Left side wall of a model helicopter's mechanics; outdoor use; 1,500 a year. Datum: main-shaft axis in the middle plane; x forward, z up, boom axis at z 180; mm.

- Inner face at 20; a right wall mates at the middle.
- Half-seats: 19 × 5 bearings, undersides z 198 and 257. The gear pushes the shaft with 301 N at z 158.
- Clamp a 25 boom, front end x −102. Its 4 × 12 side slot at x −132 stops rotation.
- 6 mm hexagon M3 spacers: (28, 262.5), (100, 182), (141, 122), (180, 90.5), (−121, 112), (±17, 197).
- 16 × 8 blocks, M3 at ±4.5: (−69.2, 75.2), (112.3, 79.2), both rising 6° forward; (−67, 190) level; (−46, 255.5) upright.
- Motor plate, 6 thick: underside z 182, M3 at x 50 and 68, z 185, ±0.6 adjustment.
- Through the wall: gear, 107.4 across, z 152 to 164; belt pulley, 71.4 across, z 174.5 to 184; motor, 49 across, on its plate at x 59.
- 40 × 20 servos, output and direction: (20, 220) up, (−47, 219) back, (−116, 131) forward; fitted from outside, the last with its tabs seated 11.5 from the middle plane.
- Shelf tops: controller z 88.7, battery 102.7, receiver 103.7.
- 21 × 10 power socket: (122, 157), screws 15.5 before and behind.

So many seats in one wall call for a moulding, and 1,500 a year pays for the mould. PA6-GF30 is stiff enough at a 2.5 mm wall.

The gear hangs below both bearings, so the lower one takes 301 × 101.5 / 59 = 518 N. Each bearing sits in a well that reaches the middle plane. Two ribs, 2 mm thick and 16 mm deep, join the wells, and a third runs to the motor plate, so that shaft and motor stay parallel.

The boom socket stops 0.4 mm short of the middle, which lets four screws squeeze the tube. A 3.9 mm peg enters its slot. Low rims, 1.5 mm high, locate the spacers and blocks and keep them from turning as their screws are tightened. The motor plate rests on ledges, and its screw holes are slots for setting the gear mesh.

The tail servo's tabs lie in a well, so that it goes in from outside. A hollow beam stiffens the lower edge.

CAD program (CadQuery, mm):

```python
"""Left frame. The origin is the brief's, but y is the brief's z, and z points to the right: the finished wall lies on its outer face, with its inner face at z -20."""

import math
import cadquery as cq

TILT = 6
BOOM_Z = 180
MOTOR_X = 59
DRAFT = 1
PILOT = 2.3  # for 2.9 thread-forming screws
CLEAR_M3 = 3.2
MAIN_BEARING = (10, 19, 5)  # 6800
FRAME_IN, WALL = 20, 2.5
FRAME_OUT = FRAME_IN + WALL
SPLIT = 0.4  # the boom socket and the shelves stop this short of the middle, so that the socket's screws can squeeze
FRAME_OUTLINE = [(-147, 207, 0), (-147, 150, 10), (-133, 106, 40), (-96, 76, 20), (-80, 70, 4), (-56, 72.5, 10), (-25, 77, 60),
                 (100, 77, 2), (104, 74.4, 2), (124, 76.5, 6), (146, 84, 20), (186, 84.5, 30), (228, 95, 3), (228, 128, 10), (150, 172, 30), (112, 172, 20), (96, 200, 10),
                 (75.5, 200, 3), (75.5, 191, 3), (42.5, 191, 3), (42.5, 268, 10), (-58, 268, 12), (-92, 240, 14), (-98, 207, 1.5)]
GEAR_WINDOW = [(-62, 169, 5), (-62, 105, 30), (42, 105, 5), (42, 146, 3), (56, 146, 3), (56, 169, 3), (37, 169, 3), (37, 187, 3), (13, 187, 2), (11, 192.5, 2),
               (-11, 192.5, 2), (-13, 187, 2), (-54, 187, 4), (-54, 169, 2)]  # for the gear and the belt pulley; the notch at the top leaves the bolt that pins the pulley to the shaft in reach
POST_WINDOW = [(-64, 101, 2), (-63, 85, 2), (-33, 88, 1.5)]
WINDOW_RIB = [(-69, 166, 1), (-69, 104, 30), (-30, 100, 1), (-30, 103, 1), (-66, 107, 27), (-66, 166, 1)]
POST_RIB = [(-78, 200, 1), (-78, 110, 60), (-72, 84, 1), (-69, 84.5, 1), (-75, 110, 57), (-75, 200, 1)]
REAR_RIB = [(-145, 149, 1), (-132, 107, 37), (-108, 87.5, 1), (-106.1, 89.8, 1), (-129.4, 108.7, 34), (-142.1, 149.9, 1)]
BEAM = [(-30, 86.5, 5), (128, 86.5, 5), (128, 104, 5), (-30, 104, 5)]
BEAM_HEIGHT, BEAM_DRAFT = 8, 15
NOSE_WINDOWS = [[(60, 108, 4), (92, 108, 4), (92, 143, 4), (60, 143, 4)], [(102, 108, 4), (133, 108, 4), (133, 143, 4), (102, 143, 4)],
                [(149, 106, 4), (219, 106, 4), (219, 123, 4), (149, 162, 4)]]
SHELVES = {"controller": (12, 70, 86), "battery": (146, 225, 100), "receiver": (-113, -83, 101)}  # from x, to x, underside
SHELF_DRAFT = 0.6
MAIN_BEARINGS_Z = (198, 257)
SEAT_LIP_D = 16
SOCKET_X = (-163, -147, -100)  # mouth, rear edge of the frame, front wall
SOCKET_HALF, SOCKET_FLANGE = 27, 3
SOCKET_SCREWS = [(x, BOOM_Z + z) for x in (-137, -110) for z in (-19.7, 19.7)]
SPACERS = [(28, 262.5), (100, 182), (141, 122), (180, 90.5), (-121, 112), (-17, 197), (17, 197)]  # the last two hold the lower bearing's seat shut
SPACER_AF = 6
RIM, RIM_PLAY = 1.5, 0.1  # low rims inside the halves locate the spacers and blocks, and keep them from turning
LEDGES_X = [(40, 50), (72, 81)]  # the motor plate slides on these
MAST_RIB_X, MAST_RIB_T, RIB_DEPTH = 8.2, 2, 16  # inside each half, before and behind the mast
MOTOR_RIB = [(11, 201, 0), (22.5, 201, 3.5), (35, 188.5, 5.5), (51, 188.5, 0), (51, 191, 0), (36, 191, 3), (23.5, 203.5, 6), (11, 203.5, 0)]  # inside each half
MOTOR_ROOM = 42  # round the motor's foot, with room to set the mesh
BLOCK = (16, 2 * FRAME_IN, 8)
BLOCK_SIDE_HOLES = 4.5
ROLLER_X, ROLLER_BLOCK_Z = -67, 190
GUIDE_BLOCK = (-46, 255.5)
BOWS = {"rear": (-61, 78, -43), "front": (120, 63, 133)}
MOTOR_Z = 188
MOTOR_LENGTH = 54
PLATE_T = 6
PLATE_SCREWS_X = (50, 68)
SERVO_BODY = (-10, 30, 20)
SERVO_TAB = 2.5
SERVO_EAR = 7
SERVO_HOLES = [(x, y) for x in (-14, 34) for y in (-5, 5)]
FRONT_SERVO, REAR_SERVO, TAIL_SERVO = (20, 220), (-47, 219), (-116, 131)
TAIL_SERVO_Y = 14  # its tabs lie in a well, so that it goes in from outside
SERVO_BOSS = 4.5
BOOM_D = 25
BOOM_KEY_D = 4
BOOM_KEYS_X = (-132, -877)
POWER_X = 122
POWER_Z = 157
POWER_PLUG = (21, 10)
POWER_SCREWS = 15.5


def outline(points):
    """A wire through corners (x, y, radius)."""
    corners = []
    for before, p, after in zip([points[-1], *points], points, [*points[1:], points[0]]):
        v, radius = cq.Vector(*p[:2]), p[2]
        a, b = (cq.Vector(*before[:2]) - v).normalized(), (cq.Vector(*after[:2]) - v).normalized()
        half = a.getAngle(b) / 2
        reach = radius / math.tan(half) if radius else 0
        middle = v + (a + b).normalized() * (radius / math.sin(half) - radius) if radius else None
        corners.append((v + a * reach, middle, v + b * reach))
    last = corners[-1][2]
    path = cq.Workplane().moveTo(last.x, last.y)
    for start, middle, end in corners:
        if (start - last).Length > 1e-6:
            path = path.lineTo(start.x, start.y)
        if middle is not None:
            path = path.threePointArc((middle.x, middle.y), (end.x, end.y))
        last = end
    return path.close().val()


def oblong(x0, x1, y0, y1, radius=0):
    return outline([(x0, y0, radius), (x1, y0, radius), (x1, y1, radius), (x0, y1, radius)])


def disc(d, x=0, y=0):
    return cq.Wire.makeCircle(d / 2, cq.Vector(x, y, 0), cq.Vector(0, 0, 1))


def boss(wires, start, end, draft=0):
    """Extrudes a wire, or a list of them, between two heights; with draft it narrows toward the end."""
    solids = [cq.Workplane().add(wire).toPending().extrude(end - start, taper=draft).val()
              for wire in (wires if isinstance(wires, list) else [wires])]
    return cq.Workplane().newObject(solids).translate((0, 0, start))


def rod_y(d, start, end, x=0):
    """A cylinder along y."""
    return cq.Workplane("XZ", origin=(x, start, 0)).circle(d / 2).extrude(start - end)


def rod_x(d, start, end):
    """A cylinder along the boom's axis."""
    return cq.Workplane("YZ", origin=(start, BOOM_Z, 0)).circle(d / 2).extrude(end - start)


def placed(x, y, angle=0):
    return cq.Location((x, y, 0), (0, 0, 1), angle)


def point(place, x, y):
    return (place * cq.Location((x, y, 0))).toTuple()[0][:2]


SIDES = (-1, 1)
# Places as seen from the side
BLOCK_AT = [*(placed(0, 0, TILT) * placed(x, top + BLOCK[2] / 2) for x, top, _ in BOWS.values()),
            placed(ROLLER_X, ROLLER_BLOCK_Z), placed(*GUIDE_BLOCK, -90)]
BLOCK_SCREWS = [point(block, way * BLOCK_SIDE_HOLES, 0) for block in BLOCK_AT for way in SIDES]
PLATE_SCREWS = [(x, MOTOR_Z - PLATE_T / 2) for x in PLATE_SCREWS_X]
SERVO_AT = [placed(*FRONT_SERVO, 90), placed(*REAR_SERVO, 180), placed(*TAIL_SERVO)]


def servo_seat(servo):
    """The cut-out and the screw places of a servo, as seen from the side."""
    rear, front, width = SERVO_BODY
    cutout = oblong(rear - 0.3, front + 0.3, -width / 2 - 0.3, width / 2 + 0.3, 0.5)
    return cutout.moved(servo), [point(servo, x, y) for x, y in SERVO_HOLES]


def socket_seat():
    """The same for a battery socket."""
    x, z = (size / 2 + 0.2 for size in POWER_PLUG)
    return oblong(POWER_X - x, POWER_X + x, POWER_Z - z, POWER_Z + z, 0.5), [(POWER_X + way * POWER_SCREWS, POWER_Z) for way in SIDES]


def block_rim(block):
    """It is open toward the block's working face."""
    x, z = BLOCK[0] / 2 + RIM_PLAY, BLOCK[2] / 2 + RIM_PLAY
    outside, inside = oblong(-x - RIM, x + RIM, 1 - z, z + RIM), oblong(-x, x, -z, z)
    return boss(outside.moved(block), FRAME_IN, FRAME_IN - RIM).cut(boss(inside.moved(block), FRAME_IN, FRAME_IN - RIM))


WELL_FLOOR = TAIL_SERVO_Y - SERVO_TAB


def servo_well(margin):
    """Round the tail servo's tabs."""
    (x, z), (rear, front, width) = TAIL_SERVO, SERVO_BODY
    return oblong(x + rear - SERVO_EAR - margin, x + front + SERVO_EAR + margin, z - width / 2 - margin, z + width / 2 + margin, 1 + margin)


# One side plate, lying with its outer face up, with the wells for the bearings and the boom
mouth, edge, front = SOCKET_X
frame = (
    boss(outline(FRAME_OUTLINE), FRAME_IN, FRAME_OUT)
    .cut(boss([outline(window) for window in (GEAR_WINDOW, POST_WINDOW, *NOSE_WINDOWS)], FRAME_IN - 1, FRAME_OUT + 1))
    .union(boss([outline(rib) for rib in (WINDOW_RIB, POST_RIB, REAR_RIB)], FRAME_OUT, FRAME_OUT + 5, 3))
)

# The hollow beam along the bottom
beam_hollow = oblong(BEAM[0][0] + 2.2, BEAM[1][0] - 2.2, BEAM[0][1] + 2.4, BEAM[2][1] - 2.2, 3.5)
frame = (
    frame.union(boss(outline(BEAM), FRAME_OUT, FRAME_OUT + BEAM_HEIGHT, BEAM_DRAFT))
    .cut(boss(beam_hollow, FRAME_IN, FRAME_IN + BEAM_HEIGHT, BEAM_DRAFT - 3))
    .union(boss([oblong(x0, x1, z, z + WALL + 0.2) for x0, x1, z in SHELVES.values()], FRAME_IN, SPLIT, SHELF_DRAFT))
)

# Wells with half a seat for each main bearing
seat_r, top = MAIN_BEARING[1] / 2, MAIN_BEARING[2]
for z in MAIN_BEARINGS_Z:
    seat = rod_y(2 * (seat_r + WALL - 0.2), z - 1, z + top + 1).intersect(
        cq.Workplane().box(20, 20, 20, centered=False).translate((-10, z - 5, 1)))
    frame = (
        frame.union(boss(oblong(-seat_r - WALL - 0.3, seat_r + WALL + 0.3, z - WALL - 0.3, z + top + WALL + 0.3, 1.5), FRAME_IN, 0, DRAFT))
        .cut(boss(oblong(-seat_r - 0.3, seat_r + 0.3, z - 0.3, z + top + 0.3, 1), FRAME_OUT, seat_r - 1.5, DRAFT))
        .union(seat)
        .cut(rod_y(SEAT_LIP_D, z - WALL - 1, z + top + WALL + 1))
        .cut(rod_y(2 * seat_r, z, z + top))
    )

# Ribs from well to well, and on to the motor plate: they carry the gear's tooth force
lower, upper = MAIN_BEARINGS_Z
mast_rib = oblong(-MAST_RIB_T / 2, MAST_RIB_T / 2, lower + MAIN_BEARING[2] + 1, upper - 1)
motor_rib = boss(outline(MOTOR_RIB), FRAME_IN, FRAME_IN - RIB_DEPTH, SHELF_DRAFT).cut(
    rod_y(MOTOR_ROOM, MOTOR_Z, MOTOR_Z + MOTOR_LENGTH, MOTOR_X))
frame = (
    frame.union(boss([mast_rib.moved(placed(way * MAST_RIB_X, 0)) for way in SIDES], FRAME_IN, FRAME_IN - RIB_DEPTH, SHELF_DRAFT))
    .union(motor_rib)
)

# Well with half the boom socket, 25 mm
frame = (
    frame.union(boss(oblong(edge, front, BOOM_Z - SOCKET_HALF, BOOM_Z + SOCKET_HALF), FRAME_IN, SPLIT, SHELF_DRAFT))
    .cut(boss(oblong(edge - 5, front - WALL, BOOM_Z - SOCKET_HALF + WALL, BOOM_Z + SOCKET_HALF - WALL, 2), FRAME_OUT, SPLIT + SOCKET_FLANGE, SHELF_DRAFT))
    .union(rod_x(BOOM_D + 2 * WALL, mouth, front - 1))
    .union(boss(oblong(-125, -122, BOOM_Z - SOCKET_HALF + 1.2, BOOM_Z + SOCKET_HALF - 1.2), SPLIT + 1, FRAME_OUT - 0.5, DRAFT))
    .cut(rod_x(BOOM_D, mouth - 1, front + 1))
    .cut(boss(oblong(mouth - 1, front + 1, BOOM_Z - 20, BOOM_Z + 20), -20, SPLIT))
)

# Rims for the spacers and blocks, ledges for the motor plate
spacer_rims = (
    cq.Workplane(origin=(0, 0, FRAME_IN))
    .pushPoints(SPACERS).polygon(6, (SPACER_AF + 2 * (RIM + RIM_PLAY)) / math.cos(math.radians(30)))
    .pushPoints(SPACERS).polygon(6, (SPACER_AF + 2 * RIM_PLAY) / math.cos(math.radians(30)))
    .extrude(-RIM)
)
frame = frame.union(spacer_rims)
for block in BLOCK_AT:
    frame = frame.union(block_rim(block))
frame = frame.union(boss([oblong(*xs, MOTOR_Z - PLATE_T - WALL, MOTOR_Z - PLATE_T) for xs in LEDGES_X], FRAME_IN, FRAME_IN - RIM))

# Well for the tail servo
frame = (
    frame.union(boss(servo_well(3), FRAME_IN, WELL_FLOOR - WALL, SHELF_DRAFT))
    .cut(boss(servo_well(0.8), FRAME_OUT + 6, WELL_FLOOR, SHELF_DRAFT))
)

# Seats for the servos and the battery socket
seats = [(servo_seat(SERVO_AT[0]), FRAME_IN), (servo_seat(SERVO_AT[1]), FRAME_IN),
         (servo_seat(SERVO_AT[2]), WELL_FLOOR - WALL), (socket_seat(), FRAME_IN)]
for (cutout, screws), inside in seats:
    frame = (
        frame.union(boss([disc(6.4, *at) for at in screws], inside, inside - SERVO_BOSS, DRAFT))
        .cut(boss([cutout, *(disc(PILOT, *at) for at in screws)], inside - SERVO_BOSS - 0.5, FRAME_OUT + 1))
    )

screw_holes = (
    cq.Workplane()
    .pushPoints(PLATE_SCREWS).slot2D(CLEAR_M3 + 1.2, CLEAR_M3)  # to set the mesh
    .pushPoints([*BLOCK_SCREWS, *SPACERS, *SOCKET_SCREWS]).circle(CLEAR_M3 / 2)
    .extrude(FRAME_OUT + 1)
)
frame = frame.cut(screw_holes)

# Peg that keys the boom
boom_peg = boss(disc(BOOM_KEY_D - 0.1, BOOM_KEYS_X[0], BOOM_Z), BOOM_D / 2 + 0.5, BOOM_D / 2 - 2, DRAFT)

result = frame.union(boom_peg).mirror("XY")
```
